The wire guide of a coil winder rides on a carriage between two upright steel plates. Two parallel rods lead it and also tie the plates together; this is the rod.

- The plates' inner faces are 213 mm apart. Each has a 12 mm seat, 3 mm deep, and an M6 screw that reaches 9 mm into the rod.
- A 12 mm linear ball bush, 30 mm long, runs on the rod over 135 mm at up to 120 mm/s.
- Rubber buffers with an 11.7 mm bore grip it at both ends.
- Across the rod: up to 130 N at 39 mm from one plate, and 75 N at 79 mm. Sag below 0.1 mm.
- Along the rod: up to 531 N of tension.
- Greased, inside a cabinet with some enamel dust.
- 1,000 a year.

Balls run directly on this rod, so its surface must be hard, round and smooth. Ready-ground hardened shafting of 12 mm has that, and I leave its diameter as bought. It is cut to length, and the ends are faced, chamfered and tapped on a lathe.

The length is 213 + 2 × 3 = 219 mm, so the rod stands on the bottom of both seats and sets the distance of the plates.

The rod sags more under 75 N at 79 mm from one plate than under 130 N at 39 mm: 75 × 134² × 79² / (3 × 210,000 × 1,018 × 213) = 0.06 mm, taken as simply supported.

Each end has an M6 thread 14 mm deep, more than the 9 mm the screw needs, with 3 mm of steel round it. The tension puts 531 / 20.1 = 26 MPa on the screw. Chamfers of 0.5 mm lead the rod into bush and seats.

The model, in CadQuery:

```python
"""Guide rod."""

import cadquery as cq

CAB_W = 310
CAB_T = 2
PLATE_T = 10
LEFT_X, RIGHT_X = 75, CAB_W - CAB_T - PLATE_T  # their left faces
LEFT_IN = LEFT_X + PLATE_T
ROD_D = 12
ROD_SEAT = 3


def make_guide_rod():
    length = RIGHT_X - LEFT_IN + 2 * ROD_SEAT
    return (
        cq.Workplane("XY")
        .circle(ROD_D / 2)
        .extrude(length)  # rod LM12
        .faces("<Z or >Z")
        .edges()
        .chamfer(0.5)
        .faces("<Z")
        .workplane()
        .hole(6, 14)
        .faces(">Z")
        .workplane()
        .hole(6, 14)
    )


result = make_guide_rod()
```
